Switchgear for a furnace is assembled on the bench and then put into its control box as one unit. This part carries it.

Datum: centre of the box's back wall. Front and rear are the furnace's: seen through the box's mouth, the front is on the right.
- The box's mouth, through which the unit passes, is 346 wide and 466 high. At the middle of its front edge, a lock catch 40 high reaches 12 into it.
- Four M6 threaded bosses, 290 x 430 apart, stand 12 off the back wall.
- Three device rails, each held by two M5 screws 180 apart, centred 25 to the rear, at heights +143, +3 and -127.
- A wiring duct, held by two M5 screws, 93 to the front, at heights +33 and -27.
- Rails and duct are screwed on from the mouth's side.
- The devices, with rails, duct and wiring, weigh about 2.5 kg. Earth terminals make contact through their rail.
- Room up to 35 °C, indoors.
- 60 a year.

The mouth limits the size: 320 x 460 passes through 346 x 466 straight, with 13 free at each side and 3 above and below, and still reaches past the bosses. Beside the lock catch only 1 is left at the front; held 6 to the rear, the plate passes it with 7 on either side.

Galvanised DX51D, 2 thick, is left unpainted. The zinc protects it indoors, and bare metal lets the rails' earth contact continue into the plate. Paint would have to be scraped off at each screw. Flat sheet is stiff enough for 2.5 kg held at four corners.

Four 6.6 holes take the M6 screws. The eight M5 positions have 6.4 holes for clinch nuts pressed in from behind: 2 mm of sheet is too thin for a sound M5 thread, and loose nuts could not be held once the plate is in the box. The nuts fit easily in the 12 behind it.

The laser cuts the outline and screw holes; the clinch holes are drilled, for a close and even seat.

The model, in FreeCAD:

```python
"""Mounting plate. The origin is the middle of its face toward the mouth, 14 off the back wall; x points to the furnace's rear, y up, z to the back wall."""

import FreeCAD as App
import Part
from FreeCAD import Vector

SIDES = (-1, 1)
CLEAR = {4: 4.5, 5: 5.5, 6: 6.6, 10: 11, 12: 13}  # clearance holes by thread
BODY_D = 910
SHEET = 2
CAB_Y0, CAB_Y1 = 540, BODY_D
CAB_Z0, CAB_Z1 = 1182, 1672
CAB_YM = (CAB_Y0 + CAB_Y1) / 2
CAB_ZM = (CAB_Z0 + CAB_Z1) / 2
PANEL_BOLTS = (290, 430)
PANEL_L, PANEL_H = 320, 460  # mounting plate
DIN_L = 200
DIN_END = 10
DIN_YM, DIN_ZS = 750, (1570, 1430, 1300)  # breakers, contactors, terminals
DIN_SCREWS = DIN_L - 2 * DIN_END
DUCT_Y, DUCT_Z, DUCT_SCREWS = 632, 1430, 60
PANEL_THREADS = [
    *[(DIN_YM + side * DIN_SCREWS / 2 - CAB_YM, z - CAB_ZM) for side in SIDES for z in DIN_ZS],
    *[(DUCT_Y - CAB_YM, DUCT_Z + side * DUCT_SCREWS / 2 - CAB_ZM) for side in SIDES],
]
CLINCH_HOLE = {4: 5.4, 5: 6.4}  # in the sheet


def corners(size):
    return [(u * size[0] / 2, v * size[1] / 2) for u in SIDES for v in SIDES]


def plate(length, width, t, holes=()):
    """A flat plate on z = 0, with through holes (x, y, diameter)."""
    flat = Part.makeBox(length, width, t, Vector(-length / 2, -width / 2, 0))
    for x, y, d in holes:
        flat = flat.cut(Part.makeCylinder(d / 2, t + 2, Vector(x, y, -1)))
    return flat


bolts = [(u, v, CLEAR[6]) for u, v in corners(PANEL_BOLTS)]

result = plate(PANEL_L, PANEL_H, SHEET, bolts + [(u, v, CLINCH_HOLE[5]) for u, v in PANEL_THREADS])
Part.show(result)
```
